An operator lowers a loaded 2.5 kg chuck with tongs onto the hot plate of a wafer bonder. Two upright pins beside the plate guide it into place.

- The pins stand on a steel ring, 3 mm thick, in holes of 5.1 mm, 179 mm apart. The ring's underside is within reach during assembly.
- The chuck is 10 mm thick and comes to rest with its underside 10 mm above the ring. It has two through holes of 10 mm, also 179 mm apart.
- The pins must find their holes when the chuck arrives up to 3 mm off.
- In use the chuck gets hotter than the ring. It must neither jam nor be lifted.
- They work in vacuum beside a heater at up to 550 °C, so no plating or plastic.
- Make 50 a year.

A pin has two tasks at different heights: catch the hole, then hold the chuck's place. The top 6 mm is a cone that ends at 2 mm. It enters a 10 mm hole that is up to 4 mm off, more than the 3 mm asked.

Below it the pin is 9.5 mm thick up to 14 mm above the ring, so 4 mm of the straight part lies in the chuck's hole. The 0.5 mm of play is there for heat. Over 179 mm it takes up a difference of 0.5 / (179 × 17 × 10⁻⁶) = 164 °C between chuck and ring. Whether that is enough in a long bond is to be measured. The whole pin is 20 mm high and ends level with the chuck's top.

Its wide shoulder stands on the ring, and an M5 thread 10 mm long goes through to a nut. That leaves 2.3 mm past a 4.7 mm nut.

I turn it from 304 bar and passivate it, which leaves nothing on it that could gas or flake.

The part in CadQuery (millimetres):

```python
"""Locating pin. Its play lets the chuck grow as it warms."""

import cadquery as cq

COARSE = {2: 0.4, 2.5: 0.45, 3: 0.5, 4: 0.7, 5: 0.8, 6: 1, 8: 1.25, 10: 1.5, 12: 1.75, 16: 2}
DECK_Z = 160
COOLER_H = 22
INSULATOR_T = 12
HEATER_T = 14
HEATER_Z = DECK_Z + COOLER_H + INSULATOR_T
RING_T = 3
RING_POST_H = 35
CHUCK_Z = HEATER_Z + HEATER_T
CHUCK_T = 10
LOCATOR_D = 10
SEAT_Z = CHUCK_Z + CHUCK_T


def turned(points):
    """A section of (diameter, z) points, revolved about z."""
    section = cq.Workplane("XZ").polyline([(d / 2, z) for d, z in points]).close()
    return section.revolve(360, (0, 0), (0, 1))


def stud(d, length, pitch=None):
    """A thread below a shoulder on z = 0, with its relief and lead-in."""
    pitch = pitch or COARSE[d]
    root, relief = d - 1.5 * pitch, 1.5 * pitch
    return turned([(0, 0), (root, 0), (root, -relief), (d, -relief), (d, 0.75 * pitch - length), (root, -length), (0, -length)])


d, tip = LOCATOR_D - 0.5, SEAT_Z - DECK_Z - RING_POST_H - RING_T
pin = turned([(0, 0), (d, 0), (d, tip - 6), (2, tip), (0, tip)]).union(stud(5, 10))

result = pin
```
